- Rear half of a toy drone's camera pod, which the user tilts by hand through 90°.
- Datum: tilt axis (x) on the centreline; the lens looks along -y, z up, mm.
- Front half: meets it at y 0. Its outline there is about 23 wide at the bottom, z -10, about 29 at z 11.5, and ends at z 15.9. Its two screw bosses, at (±6.5, 10.5), take 1.4 x 4 mm screws.
- Bearings: 6.25 mm bores begin 20.2 from the centre on both sides. On the left a rubber ring of 5 mm bore sits at x 23.4.
- The camera's 0.9 mm cable leaves through the right-hand bearing.
- The drone's chin is 19.9 above the axis, at every tilt.
- The camera gives off 0.2 W.
- 200,000 a year; tools without side cores.

A split through the tilt axis gives each half of the pod half of each axle, so both draw along the lens axis with no side cores. Closing the pod makes the axles round.

It is moulded in ABS with 1.05 mm walls and is 8 mm deep. Its upper rear corner then swings about 18 mm from the axis and passes under the chin. The axles are 6 mm across in the 6.25 mm bores. The left one has a 5 mm groove for the rubber ring and a closed end; a 3.2 mm channel runs out through the right one for the cable.

The screws are short, so their heads can't bear at the rear face. Two wells take them down to 1.2 mm from the joint, which leaves 2.8 mm of thread in the front half. Four long slots and a squarish hole let the camera's heat out. The ribs along the top are there for looks.

CAD program (FreeCAD, mm):

```python
"""Camera back."""

import math
import FreeCAD as App
import Part
from FreeCAD import Vector

WALL, RIB, DRAFT = 1.05, 1.05, 1.0
SMALL_SCREW = dict(clear=1.6, bore=3.1)
FACE = [(11.1, -9.7, 1.5), (11.6, 2.2, 2), (14.3, 11.5, 0.8), (10.8, 15.6, 0.8)]
CAMERA_FRONT = 14.7
CAMERA_BACK = 8
CAMERA_SCREWS = [(-6.5, 10.5), (6.5, 10.5)]
CAMERA_SEAT = 1.2
FINS = 8
FIN_PITCH = 2.03
CAMERA_VENTS = range(-6, 7, 4)
TRUNNION_R, TRUNNION_END, TRUNNION_GROOVE, AXLE_R, O_RING_X = 8, 19.9, 17.5, 3, 23.4

ORIGIN, X_AXIS, Y_AXIS = Vector(0, 0, 0), Vector(1, 0, 0), Vector(0, 1, 0)


def slope(height, angle=DRAFT):
    return abs(height) * math.tan(math.radians(angle))


def both(half):
    return [*half, *[(-p[0], *p[1:]) for p in reversed(half) if p[0]]]


def oblong(x0, z0, x1, z1, r=0):
    return [(x0, z0, r), (x1, z0, r), (x1, z1, r), (x0, z1, r)]


def inset(outline, by):
    """The outline with its sides moved inward."""
    corners, moved = [Vector(p[0], p[1], 0) for p in outline], []
    for k, here in enumerate(corners):
        a = (here - corners[k - 1]).normalize()
        b = (corners[(k + 1) % len(corners)] - here).normalize()
        turn = a.cross(b).z
        point = here + (b - a) * (by / turn)
        r = outline[k][2] if len(outline[k]) > 2 else 0
        moved.append((point.x, point.y, r and max(r - math.copysign(1, turn) * by, 0.2)))
    return moved


def contour(outline, y=0):
    """The outline (x, z) as a wire at y with its corners rounded."""
    corners, runs, edges = [Vector(p[0], y, p[1]) for p in outline], [], []
    for k, here in enumerate(corners):
        r = outline[k][2] if len(outline[k]) > 2 else 0
        if not r:
            runs.append([here])
            continue
        a = (corners[k - 1] - here).normalize()
        b = (corners[(k + 1) % len(corners)] - here).normalize()
        half = a.getAngle(b) / 2
        middle = (a + b).normalize() * (r / math.sin(half) - r)
        runs.append([here + a * (r / math.tan(half)), here + middle, here + b * (r / math.tan(half))])
    for run, following in zip(runs, runs[1:] + runs[:1]):
        if len(run) > 1:
            edges.append(Part.Arc(*run).toShape())
        edges.append(Part.LineSegment(run[-1], following[0]).toShape())
    return Part.Wire(edges)


def prism(outline, y0, y1, draft=0):
    """The outline at y0 drawn out to y1; it narrows on the way by the draft angle."""
    if not draft:
        return Part.Face(contour(outline, y0)).extrude(Vector(0, y1 - y0, 0))
    return Part.makeLoft([contour(outline, y0), contour(inset(outline, slope(y1 - y0, draft)), y1)], True, True)


def across(profile, half=70):
    """A side profile (y, z) drawn out across the aircraft."""
    points = [Vector(-half, y, z) for y, z in profile]
    return Part.Face(Part.makePolygon(points + points[:1])).extrude(Vector(2 * half, 0, 0))


def turned(profile):
    """A half section (x, radius) revolved about X."""
    # the section points to -y, so that the seam is on the side that is cut away
    section = Part.Face(contour(profile)).rotated(ORIGIN, X_AXIS, 90)
    return section.revolve(ORIGIN, X_AXIS, 360)


def counterbore(screw, at, outside, seat):
    x, z = at
    length = outside + 1 - seat
    r = screw["bore"] / 2
    return [
        Part.makeCone(r, r + slope(length, 0.6), length, Vector(x, seat, z), Y_AXIS),
        Part.makeCylinder(screw["clear"] / 2, seat + 0.2, Vector(x, -0.1, z), Y_AXIS),
    ]


def well(screw, at, outside, wall=RIB):
    """The tube round a counterbore."""
    x, z = at
    r = screw["bore"] / 2 + wall
    return Part.makeCone(r, r + slope(outside, 0.6), outside, Vector(x, 0, z), Y_AXIS)


def camera_form(wall=0):
    """The back of the camera pod, wall under its skin."""
    return prism(inset(both(FACE), wall - slope(CAMERA_FRONT) - slope(1)), -1, CAMERA_BACK - wall, DRAFT)


def trunnions(wall=0):
    """The grooved trunnions and their axles: the left one carries the friction ring, the right one the cable."""
    g, r, end = TRUNNION_GROOVE, TRUNNION_R, TRUNNION_END
    if wall:
        hollow = turned([(9, 0), (9, r - wall), (g - 1.4, r - wall), (g - 0.7, r - wall * 1.3), (end - wall - 0.45, r - wall * 1.3), (end - wall, 0)])
        return [hollow, hollow.mirror(ORIGIN, X_AXIS)]
    drum = [(10.5, 0), (10.5, r), (g - 0.35, r), (g - 0.2, r - 0.4), (g + 0.2, r - 0.4), (g + 0.35, r), (end - 0.3, r, 0.4), (end, AXLE_R)]
    groove = [(O_RING_X - 1, AXLE_R), (O_RING_X - 0.9, 2.5), (O_RING_X + 0.9, 2.5), (O_RING_X + 1, AXLE_R), (25.1, AXLE_R), (25.4, AXLE_R - 0.3), (25.5, 0)]
    plain = [(21.9, AXLE_R), (22.2, AXLE_R - 0.3), (22.3, 0)]
    return [turned(drum + groove), turned(drum + plain).mirror(ORIGIN, X_AXIS)]


def cable_way():
    return turned([(-24, 0), (-24, 1.6), (24.2, 1.6), (24.2, 0)])


def camera_half(wall):
    half = camera_form().multiFuse(trunnions())
    front = Part.makeBox(80, 20, 60, Vector(-40, -20, -30))
    return half.cut([camera_form(wall), *trunnions(wall), cable_way(), front])


def fins(length):
    """The ribs along the top of the pod, styled as cooling fins."""
    top = FACE[-1][1] + slope(CAMERA_FRONT)
    places = [(k - (FINS - 1) / 2) * FIN_PITCH for k in range(FINS)]
    ends = across([(0, 0), (0, top + 1), (length - 1.2, top + 1), (length + 0.8, top - 1), (length + 0.8, 0)])
    return [prism(oblong(x - RIB / 2, top - 0.6, x + RIB / 2, top + 0.55, 0.4), 0, length, 0.6).common(ends) for x in places]


wells = [well(SMALL_SCREW, at, CAMERA_BACK - 0.5) for at in CAMERA_SCREWS]
back = camera_half(WALL).multiFuse([*fins(5), *wells]).removeSplitter()
back = back.cut([s for at in CAMERA_SCREWS for s in counterbore(SMALL_SCREW, at, CAMERA_BACK, CAMERA_SEAT)])
vents = [prism(oblong(-9, z - 1.35, 9, z + 1.35, 1), 6, 9) for z in CAMERA_VENTS]
back = back.cut(vents + [prism(oblong(-2.4, 8.8, 2.4, 13.2, 1), 6, 9)])

result = back
Part.show(result)
```
